- Function: keeps apart the inner rings of two matched angular contact bearings, mounted back to back on a grinding spindle. Its length, compared with that of the outer spacer, sets their preload.
- Shaft: 12.005 mm, running through both bearings.
- Datum: rear face of the front bearing. The rear bearing begins 6 mm behind it, and the outer spacer fills the same 6 mm.
- Inner rings: faces reach from the shaft to 17 mm diameter.
- Outer spacer: bore 24, stationary while this part turns at 5,200 rpm.
- Load: a locknut on M12 × 1, tightened to 10 Nm, squeezes the rings together with about 5 kN.
- Quantity: 400 a year.

Any difference in length between the two spacers goes straight into the bearing preload. So this ring is turned, hardened to about 58 HRC, and then ground to 6 mm together with its outer partner. Both leave the grinder at the same length, whatever that length is to the last micrometre.

I choose 100Cr6, which hardens right through and keeps its faces flat under the clamp. The outside is 16.5 mm, just inside the inner rings' faces and well clear of the standing spacer. The bore is 12.1 mm: it slides over the journal and leaves centring to the bearings. Chamfers of 0.3 mm at the bore leave 87 mm² of face, so 5.2 kN makes 60 MPa.

CAD program (build123d, mm):

```python
"""Inner spacer."""

import math
from build123d import *

EDGE = 0.3  # broken edge
SPINDLE_BEARING = (12, 28, 8)  # 7001, back to back; spacers of equal length give their preload
RING_SHOULDER_D = 16.5
BEARING_SPACER_L, BEARING_SPACER_PLAY = 6, 0.1


def chamfered(corners):
    """The closed contour as (diameter, z), with its chamfers cut."""
    points = []
    for k, (d, z, *size) in enumerate(corners):
        if not size:
            points.append((d, z))
            continue
        for other in (corners[k - 1], corners[(k + 1) % len(corners)]):
            share = size[0] / math.hypot((other[0] - d) / 2, other[1] - z)
            points.append((d + (other[0] - d) * share, z + (other[1] - z) * share))
    return points


def half_section(outside, inside=None):
    """The face to revolve between two contours, both from front to rear."""
    inside = inside or [(0, outside[0][1]), (0, outside[-1][1])]
    with BuildSketch(Plane.XZ) as section:
        Polygon(*[(d / 2, z) for d, z in chamfered(inside + outside[::-1])], align=None)
    return section.sketch


def plain(d, length, edge=0):
    """Contour of a plain round or bore."""
    return [(d, 0, edge), (d, length, edge)] if edge else [(d, 0), (d, length)]


INNER_SPACER = (plain(RING_SHOULDER_D, BEARING_SPACER_L), plain(SPINDLE_BEARING[0] + BEARING_SPACER_PLAY, BEARING_SPACER_L, EDGE))


def make_ring(outside, inside):
    with BuildPart() as ring:
        revolve(half_section(outside, inside), Axis.Z)
    return ring.part


result = make_ring(*INNER_SPACER)
```
